This part is the top of a 20 t rail cart for steel coils, and 30 are needed a year. Measured from the cart's middle, it closes a welded frame whose side plates have their outer faces at 990 mm either way and run 1,250 mm toward each end, while the end plates' outer faces lie at 1,240 mm. Four coil wedges, 220 mm wide, stand on it over cross beams of the same width, with edges rounded to 24 mm, centred 635 mm fore and aft; each presses down with 74 kN and outward with 36 kN as a coil lands. The empty cart is also lifted here, by M20 hoist rings with 30 mm bolts, 490 mm fore and aft and 922.5 mm to each side, over pads 20 mm thick, with up to 21.2 kN on a ring at 45 degrees. People walk on it, indoors among scale and dust.

The wedges stand over beams, so the plate mainly ties them together and closes the frame. Over the beams' rounded edges it must also pass the load across, which is to be tested. I choose 12 mm S355, laser cut and welded down. Across one wedge's 220 mm width, the outward 36 kN gives 36,000 / (220 x 12) = 14 MPa.

At 2,500 x 2,000 mm the plate stands 10 mm past the side and end plates, which leaves a ledge for a fillet weld underneath. The corners are rounded to 5 mm.

Twelve millimetres of thread is only 0.6 of an M20's diameter, too little to lift by. The four holes are therefore drilled and tapped after welding, through plate and pads together. That gives 32 mm of thread in line, and a ring's 30 mm bolt engages over its full length.

The part in CadQuery (millimetres):

```python
"""Deck plate."""

import cadquery as cq

DECK_L = 2500
DECK_W = 2000
DECK_T = 12
DECK_LIP = 10  # the deck plate overhangs the edge members
PLATE = 10
SIDE_Y = DECK_W / 2 - DECK_LIP - PLATE  # inner face of the side plates, which run out past the end plates
GIRDER_Y = 750
GIRDER_W = 230
OUTER_Y = GIRDER_Y + GIRDER_W / 2
LUG_X = 490
HOIST_Y = (OUTER_Y + SIDE_Y) / 2
HOIST_THREAD = 20
HOIST_HOLES = [(i * LUG_X, j * HOIST_Y) for j in (-1, 1) for i in (-1, 1)]

result = (
    cq.Workplane("XY")
    .rect(DECK_L, DECK_W)
    .extrude(DECK_T)
    .edges("|Z")
    .fillet(5)
    .faces(">Z")
    .workplane(origin=(0, 0, DECK_T))
    .pushPoints(HOIST_HOLES)
    .hole(HOIST_THREAD)  # M20, tapped in one with the lifting pads after welding
)
```
